This part carries the servo that turns a small desktop robot arm; with the output axis as datum, the servo's mounting face has M2 threads at x ±10.25 mm, y -8.3 and -29 mm, and its 20 mm output disc begins 0.5 mm above that face. Four fixed hexagon posts, 5.5 mm across flats, stand on a 73 mm circle at 45 degrees to the axes and end under a fixed ring 3.5 mm above the servo's face; a ball bearing higher up already sets the output axis, so the servo must be free to shift by some tenths of a millimetre, yet must not turn under its 2.9 N m stall torque. A lead with a 9.9 x 3.9 mm plug already fitted has to pass upward at x -24, y 0, and the yearly need is 200, for dry rooms.

Two guides on one shaft would fight, so the servo has to float while its torque is still held. Rubber grommets on the four posts do both. At stall each takes 2.9 / (4 x 0.0365) = 20 N.

The plate is a flat disc, laser-cut from 2 mm aluminium 5052. Thickness follows from the 3.5 mm under the ring: 2 mm of sheet and a 1 mm grommet lip leave 0.5 mm to float. The grommets sit in 9 mm holes, and the 88 mm diameter leaves 3 mm of metal outside them.

The output disc dips into the plate's thickness, so the centre hole is 21 mm, 0.5 mm clear all round. That leaves webs of 1.5 mm to the two nearest servo screws, the narrowest metal in the part.

The plug measures 10.6 mm across its corners. A 14 mm hole takes a grommet with an 11 mm bore, which lets the plug through and guards the wires.

The part in build123d (millimetres):

```python
"""Yaw plate."""

import math
from build123d import *

M2_CLEAR = 2.4
SERVO_HOLES = [(x, y) for x in (-8.3, -29) for y in (-10.25, 10.25)]
SHEET = 2
YAW_PCD = 73
GROMMET_D = 14
MOUNT_D = 9
YAW_PLATE_D = 88
YAW_CABLE = (-24, 0)
HORN_ROOM_D = 21
ON_FLOOR = (Align.CENTER, Align.CENTER, Align.MIN)
HANGING = (Align.CENTER, Align.CENTER, Align.MAX)


def circle_of(pcd, first=45, count=4):
    return [(pcd / 2 * math.cos(a), pcd / 2 * math.sin(a)) for a in (math.radians(first + k * 360 / count) for k in range(count))]


YAW_HOLES = circle_of(YAW_PCD)


def bores(plane, points, d, depth):
    """Flat-ended holes, from the plane inward."""
    with Locations(plane), Locations(*points):
        Cylinder(d / 2, depth, align=HANGING, mode=Mode.SUBTRACT)


def level(z):
    return Plane.XY.offset(z)


with BuildPart() as p:
    Cylinder(YAW_PLATE_D / 2, SHEET, align=ON_FLOOR)
    bores(level(SHEET), [(0, 0)], HORN_ROOM_D, SHEET)
    bores(level(SHEET), [(-y, x) for x, y in SERVO_HOLES], M2_CLEAR, SHEET)
    bores(level(SHEET), YAW_HOLES, MOUNT_D, SHEET)
    bores(level(SHEET), [YAW_CABLE], GROMMET_D, SHEET)

result = p.part
```
